Behind the main connector of a robot's base, a trunk of leads runs on to a joint that turns 180° either way. The trunk must be held so that this twist never reaches the connector's pins.

Measured from the connector's centre line and the inner face of its 4 mm plate:

- The trunk, in a rubber liner of 50 mm, runs along the centre line.
- A strap clamp grips it 110 mm behind the plate, with two M5 screws 72 mm apart, across the trunk.
- The plate has two 5.5 mm holes, 42 mm to one side of the line and 36 mm apart.
- The connector's body reaches 19 mm to that side.
- A circuit board on spacers begins 53 mm out on the same side.
- Dry box, slow repeated twisting; 1,500 needed yearly.

The clamp's seat must stand square to the plate, 25 mm from the trunk's centre line, which is half the liner. An L of 3 mm mild steel does that with one bend, laser-cut and zinc-plated.

The bend's outer face lies at 25 mm and so clears the connector by 6. The foot turns away from the trunk and ends at 51 mm, just short of the spacers. It takes two M5 screws through 5.5 mm holes.

The leg is 64 mm wide at the bend, where the twist loads it most. It widens to 90 mm at the clamp, since holes 72 mm apart need 9 mm from each centre to the edge, which leaves 6.25 mm of metal outside each. It ends 130 mm behind the plate, 20 mm past the clamp's screws.

The model, in CadQuery:

```python
"""Harness saddle. x = 0 is the leg's outer face, 25 mm from the connector's centre line; z = 0 is the plate's inner face, and z points away from the plate."""

import cadquery as cq

CLEAR = {3: 3.4, 4: 4.5, 5: 5.5, 6: 6.6, 8: 9, 10: 11, 12: 13.5, 16: 17.5, 20: 22}  # ISO 273
SHEET = 3
STRAP_PITCH = 72
BEND_RADIUS = 3

SADDLE_SPOTS = [(17, -18), (17, 18)]
SADDLE_LEG = [(0, 0), (64, 0), (64, 30), (77, 70), (77, 124), (-13, 124), (-13, 70), (0, 30)]
STRAP_SPOTS = [(32 - STRAP_PITCH / 2, 104), (32 + STRAP_PITCH / 2, 104)]

hinge_height = SHEET + BEND_RADIUS

# Leg, drawn from the end of the bend
leg = (
    cq.Workplane("YZ", origin=(0, -32, hinge_height))
    .polyline(SADDLE_LEG)
    .close()
    .extrude(SHEET)
    .edges("|X and (not >Z) and (not <Z)")
    .fillet(20)
    .edges("|X and >Z")
    .fillet(6)
    .pushPoints(STRAP_SPOTS)
    .circle(CLEAR[5] / 2)
    .cutBlind(SHEET)
)

# Foot
saddle = (
    cq.Workplane("XY")
    .polyline([(6, -32), (26, -32), (26, 32), (6, 32)])
    .close()
    .extrude(SHEET)
    .edges("|Z and >X")
    .fillet(5)
    .pushPoints(SADDLE_SPOTS)
    .circle(CLEAR[5] / 2)
    .cutBlind(SHEET)
)

# Bend between foot and leg
bend = (
    cq.Workplane("YZ", origin=(6, 0, 0))
    .moveTo(0, SHEET / 2)
    .rect(64, SHEET)
    .revolve(90, (0, hinge_height), (1, hinge_height))
)

result = saddle.union(bend).union(leg)
```
